- Job: the surface with which the fingers of a powered hand brace hold a bottle or a small object against the thumb.
- It is sewn to the palm side of a cloth sleeve. Measured from the sleeve's root, that side is 38 mm long, 80 mm wide at the root and 56 mm at the tip. Its long edges are rounded, by 11 mm at the root and 6 mm at the tip, and its middle shifts 4 mm toward the thumb.
- With the hand fully shut, 3 mm remain between sleeve and thumb rest. The facing must not touch the rest.
- Load: a 0.5 kg bottle, gripped with 22 N, or about 10.5 N once the motor is off.
- Hand sweat and splashes; 30 a year.

The hard case is the bottle with the motor off: 4.9 N of weight on two sides at 10.5 N needs a friction coefficient of about 0.23. Bare cloth on a smooth bottle is doubtful there, so the facing is chloroprene rubber. The real grip on a wet bottle is to be tested.

It is 2 mm thick. That takes a row of stitches and leaves 1 mm to the thumb rest when the hand is shut.

The outline follows the flat part of the sleeve: 36 mm long, 58 mm wide at the root and 44 mm at the tip, with the same shift toward the thumb. It stops 1 mm short of both hems. Kept off the rounded edges, the sheet lies flat and has no tendency to peel. Corners of 3 mm radius leave no point to lift.

A flat piece of even thickness is simply cut from sheet.

The part in FreeCAD (millimetres):

```python
"""Grip facing. Sheet rubber on the sleeve's palm side, where it meets the thumb and what is held"""

import FreeCAD as App
import Part
from FreeCAD import Vector

HOOD_DEPTH = 33
HOOD_HALF = 39
HOOD_SLOPE = 28
CORNER_SHARE = 0.3
TIP_ROWS = [  # inside of the sleeve, within 1 mm of cloth, from its root: z, middle y, depth, half width, slope of the roof over the fingers
    (0, 0, HOOD_DEPTH, HOOD_HALF, HOOD_SLOPE),
    (13, -1, 29, 36.5, 26),
    (26, -2.5, 23, 32, 23),
    (38, -4, 18, 27, 20),
]
TIP_L = TIP_ROWS[-1][0]
FACING_T, FACING_MARGIN = 2, 1
TIP_R = 3

flats = [(min(max(z, FACING_MARGIN), TIP_L - FACING_MARGIN), y, round(half - CORNER_SHARE * depth)) for z, y, depth, half, _ in (TIP_ROWS[0], TIP_ROWS[-1])]
outline = [Vector(z, y - half, 0) for z, y, half in flats] + [Vector(z, y + half, 0) for z, y, half in flats[::-1]]
facing = Part.Face(Part.makePolygon(outline + outline[:1])).extrude(Vector(0, 0, FACING_T))
corners = [e for e in facing.Edges if e.BoundBox.ZLength > FACING_T / 2]
facing = facing.makeFillet(TIP_R, corners)

result = facing
Part.show(result)
```
